Where a drone's arm ends, a motor mount carries one motor above and one below, and its wire plugs lie open on both sides; a cover is wanted for one side that also fits the other, 240,000 a year. With x outward along the arm from the rotor axis, y sideways and z up, the mount reaches x = 59, y = 29 and z = ±54, and offers M4 threads on its side face y = 29 at x = -52, z = ±44; the motors' spinning cans, 111 mm across, begin at z = ±72. A controller box beside the arm ends at x = -72, is 66 mm wide and reaches y = 49.5, grows cooling fins inward of x = -110, and must have its plug end covered against rotor-blown spray, hose water and knocks.

A half barrel that is the same above and below its middle can be turned over and used on either side, so one tool makes every shell. It is 168 mm across, which clears mount and plugs. It narrows to a mouth 118 mm wide inside, which ends at z = ±70, 2 mm short of the spinning cans and nearly 4 mm outside them.

A shoulder grows out of the barrel over the controller's plug end and stops at x = -96, before the fins, so they stay in the wash. Inside it clears the box by about 1 mm at the sides.

PA6-GF30 takes knocks at a 2.2 mm wall. The mould opens sideways along y with no slides, and the shoulder's mouth shuts off at 3°. Two wells let the M4 heads sit deep inside, where they clamp the wells' 2.2 mm floors to the mount's face. Where wells and shoulder meet the skin, the corners are rounded by half the wall.

CAD program (FreeCAD, mm):

```python
"""Pod shell."""

import math
import FreeCAD as App
import Part
from FreeCAD import Vector

Y = Vector(0, 1, 0)
Z = Vector(0, 0, 1)
BOTH = (1, -1)
DRAFT, SHUT_OFF = 1, 3  # of walls; of edges where a die's halves shut on each other
MOUNT_HALF = 29
SHELL_SCREWS = [(-52, 44), (-52, -44)]
POD_R, POD_BAND, POD_MOUTH_R, POD_HALF, POD_WALL, SHOULDER_END = 84, 36, 61, 70, 2.2, -96


def tan(degrees):
    return math.tan(math.radians(degrees))


def polygon(points):
    return Part.Face(Part.makePolygon([*points, points[0]]))


def rod(at, along, d, length, draft=0):
    if draft:
        return Part.makeCone(d / 2, d / 2 - length * tan(draft), length, Vector(*at), along)
    return Part.makeCylinder(d / 2, length, Vector(*at), along)


def turned(profile):
    """Revolves a profile of (radius, z)."""
    return polygon([Vector(r, 0, z) for r, z in profile]).revolve(Vector(0, 0, 0), Z, 360)


def pod_barrel(inset=0):
    """Half of the barrel round the mount, its sides moved in by inset."""
    over = 10
    lean = math.atan2(POD_R - POD_MOUTH_R, POD_HALF - POD_BAND)
    rim = POD_MOUTH_R - over * math.tan(lean) - inset / math.cos(lean)
    # The arc between the band and the cone keeps its centre at every inset
    centre = Vector(POD_R - 14, 0, POD_BAND - 14 * math.tan(lean / 2))
    arc = [centre + Vector(math.cos(a), 0, math.sin(a)) * (14 - inset) for a in (lean, lean / 2, 0)]
    upper = [Vector(0, 0, POD_HALF + over), Vector(rim, 0, POD_HALF + over), *arc]
    lower = [Vector(p.x, 0, -p.z) for p in upper]
    profile = Part.Wire([
        Part.LineSegment(upper[0], upper[1]).toShape(),
        Part.LineSegment(upper[1], upper[2]).toShape(),
        Part.Arc(upper[2], upper[3], upper[4]).toShape(),
        Part.LineSegment(upper[4], lower[4]).toShape(),
        Part.Arc(lower[4], lower[3], lower[2]).toShape(),
        Part.LineSegment(lower[2], lower[1]).toShape(),
        Part.LineSegment(lower[1], lower[0]).toShape(),
        Part.LineSegment(lower[0], upper[0]).toShape(),
    ])
    return Part.Face(profile).revolve(Vector(0, 0, 0), Z, 180)


def pod_skin(inset=0):
    """Half of the barrel round the mount, with the shoulder over the controller's end."""
    top, half = 54 - inset, 37 - inset
    top_half = half - top * tan(1.5)
    shoulder = polygon([
        Vector(-120, 0, -half),
        Vector(-120, 0, half),
        Vector(-120, top, top_half),
        Vector(-120, top, -top_half),
    ]).extrude(Vector(80, 0, 0))
    if inset:
        # The long edges of the shoulder's top
        edges = [e for e in shoulder.Edges if e.Length > 79 and e.CenterOfMass.y > 1]
        shoulder = shoulder.makeFillet(POD_WALL / 2, edges)
    skin = pod_barrel(inset).fuse(shoulder).removeSplitter()
    if not inset:
        # The inside corners in which the shoulder meets the barrel
        edges = [e for e in skin.Edges
                 if -POD_R < e.CenterOfMass.x < -60 and e.CenterOfMass.y > 1 and abs(e.CenterOfMass.z) < 38]
        skin = skin.makeFillet(POD_WALL / 2, edges)
    return skin


def shoulder_mouth():
    return polygon([
        Vector(-140, 0, -50),
        Vector(SHOULDER_END, 0, -50),
        Vector(SHOULDER_END + 60 * tan(SHUT_OFF), 60, -50),
        Vector(-140, 60, -50),
    ]).extrude(Vector(0, 0, 100))


part = pod_skin().cut(pod_skin(POD_WALL)).removeSplitter()

for x, z in SHELL_SCREWS:
    post = rod((x, MOUNT_HALF, z), Y, 12, 50, -DRAFT).common(pod_skin(POD_WALL / 2))
    part = part.fuse(post).removeSplitter()
    # The inside corner in which the post meets the wall
    edges = [e for e in part.Edges
             if all(math.hypot(v.X - x, v.Z - z) < 7 and v.Y > MOUNT_HALF + 1 for v in e.Vertexes)]
    part = part.makeFillet(POD_WALL / 2, edges)
    part = part.cut(rod((x, MOUNT_HALF + POD_WALL, z), Y, 8.2, 50, -DRAFT))
    part = part.cut(rod((x, MOUNT_HALF, z), Y, 4.5, 3))

for side in BOTH:
    part = part.cut(turned([
        (0, side * (POD_HALF - 4)),
        (POD_MOUTH_R - 6, side * (POD_HALF - 4)),
        (POD_MOUTH_R + 18, side * (POD_HALF + 12)),
        (0, side * (POD_HALF + 12)),
    ]))

part = part.cut(shoulder_mouth())

result = part.removeSplitter()
Part.show(result)
```
